The side member of a machine base is a steel hollow section, 120 mm high with a 2.5 mm wall and 5 mm outer corner radii. A levelling foot hangs off its inner face, and the thin wall would flex under it. A reinforcement is wanted between the two.

- Foot axis: 51 mm from the side member's face, 3.7 kN upward.
- The bracket that holds the foot is 56 mm wide and 20 high. Its underside is 54 mm above the bottom of the side member, and it is welded on.
- The bracket leaves 6 mm between itself and the side member.
- At the two front feet a cross member 30 mm high is welded to the same face. Its near side is 50 mm behind the foot axis, its underside 1 mm above the bottom of the side member.
- Quantity: 160 a year, four to a machine.

3.7 kN at 51 mm makes 189 N m, which a bracket 20 mm high would put into the middle of a 2.5 mm wall. The wall is stiff only near its corners, so the plate runs almost the full height: 108 mm, ending 6 mm from top and bottom. That is 1 mm short of where the corner radii begin, so it lies flat. Over that height the moment becomes a push and pull of about 1.75 kN next to the corners.

It is 6 mm S235 plate, laser-cut. At 76 mm wide it leaves 10 mm beside the bracket for a weld. The corners have a 10 mm radius so that the weld can run all round without a stop. At the front feet only 12 mm is left between the plate and the cross member, too little for a welding torch, so there the plate is welded on before the cross member.

The part in OpenSCAD (millimetres):

```openscad
// Foot doubler. Welded all round; it takes the foot's moment past the sill's thin wall to its corners.
//
// The sill is the side member. The plate is drawn at its place in the machine: z = 0 is the floor, the sill's bottom
// is at z = 66 and its inner face at x = 455; the foot's axis is at y = 0.

$fn = 96;

BASE_WALL = 4;
DECK_Z = 190;
SILL_X = 485;
SILL_Z = [66, DECK_Z - BASE_WALL];
SILL_W = 60;
SILL_IN = SILL_X - SILL_W / 2;
DOUBLER_T = 6;
DOUBLER_W = 76;
DOUBLER_R = 10;
EDGE = 6;  // from the sill's bottom and top to the plate

module oblong(size, r) {
    offset(r) offset(delta = -r) square(size, center = true);
}

module doubler() {
    translate([SILL_IN - DOUBLER_T, 0, (SILL_Z[0] + SILL_Z[1]) / 2])
        rotate([90, 0, 90])
            linear_extrude(DOUBLER_T)
                oblong([DOUBLER_W, SILL_Z[1] - SILL_Z[0] - 2 * EDGE], DOUBLER_R);
}

doubler();
```
